- Window for an infrared emitter or a 38 kHz receiver in a toy robot's chest. It should look like a small dark eye, and pass infrared.
- 300,000 a year: three a robot, 10.2 mm apart.
- Datum: the seat on the inside of the chest shell, outward positive. The hole through the shell is 8.15 mm across, and the shell's curved outside is 1.6 to 3 mm out across the three holes.
- Fitted from inside. Behind it, an opaque shroud closes up to −1.0 mm, with a round recess of 9.15 mm and a 6.4 mm light opening. Above each lens the recess is open over a width of 2.6 mm, for the gate's stub.
- Children poke it from the front; it must not come out. Indoor use.

Infrared has to pass while the part looks dark, so I choose polycarbonate in an infrared-passing grade. Bezel and dome are one moulding, which leaves no small ring to come loose.

The barrel is 8.0 mm across in the 8.15 hole. A flange of 9 mm, 1 mm thick, fills the space between seat and shroud. It overlaps the hole's edge by about 0.4 mm all round, so the lens can't leave forwards, and a poke goes into the shroud.

The dome is 5 mm across and set in a moat 1 mm deep inside the bezel, which gives the eye its rim. The back is hollowed to follow, so the middle is 1.5 mm thick instead of 4, cools fast and sinks less. The hollow is 5.8 mm wide at the back, inside the shroud's opening. The gate sits on the hidden flange, at its rim. The recess leaves under 0.1 mm there, so the lens goes in with the gate up, where the stub has its 2.6 mm gap.

CAD program (FreeCAD, mm):

```python
"""Sensor lens."""

import math

import FreeCAD as App
import Part
from FreeCAD import Vector

SENSOR_D = 8
SENSOR_Y = -34.4
SENSOR_SEAT_Y = -31.4
SENSOR_FLANGE_D, SENSOR_FLANGE_T = 9, 1

r, high, flange, back = SENSOR_D / 2, SENSOR_SEAT_Y - SENSOR_Y, SENSOR_FLANGE_D / 2, -SENSOR_FLANGE_T
points = [(2.5, high - 1), (2.9, high - 1), (3.1, high), (r - 0.3, high), (r - 0.05, high - 0.3), (r, 0), (flange, 0), (flange, back),
          (r - 1.1, back), (r - 1.2, high - 2.2), (0, high - 1.4), (0, high + 0.1)]
points = [Vector(x, 0, z) for x, z in points]
outline = Part.makePolygon(points)

# The dome is level at the axis, so its centre lies on the axis
top, rim = points[-1], points[0]
drop = top.z - rim.z
dome_r = (rim.x**2 + drop**2) / (2 * drop)
half = math.asin(rim.x / dome_r) / 2
middle = Vector(dome_r * math.sin(half), 0, top.z - dome_r * (1 - math.cos(half)))
dome = Part.Arc(top, middle, rim).toShape()

profile = Part.Face(Part.Wire(outline.Edges + [dome]))
lens = profile.revolve(Vector(0, 0, 0), Vector(0, 0, 1), 360)

result = lens
Part.show(result)
```
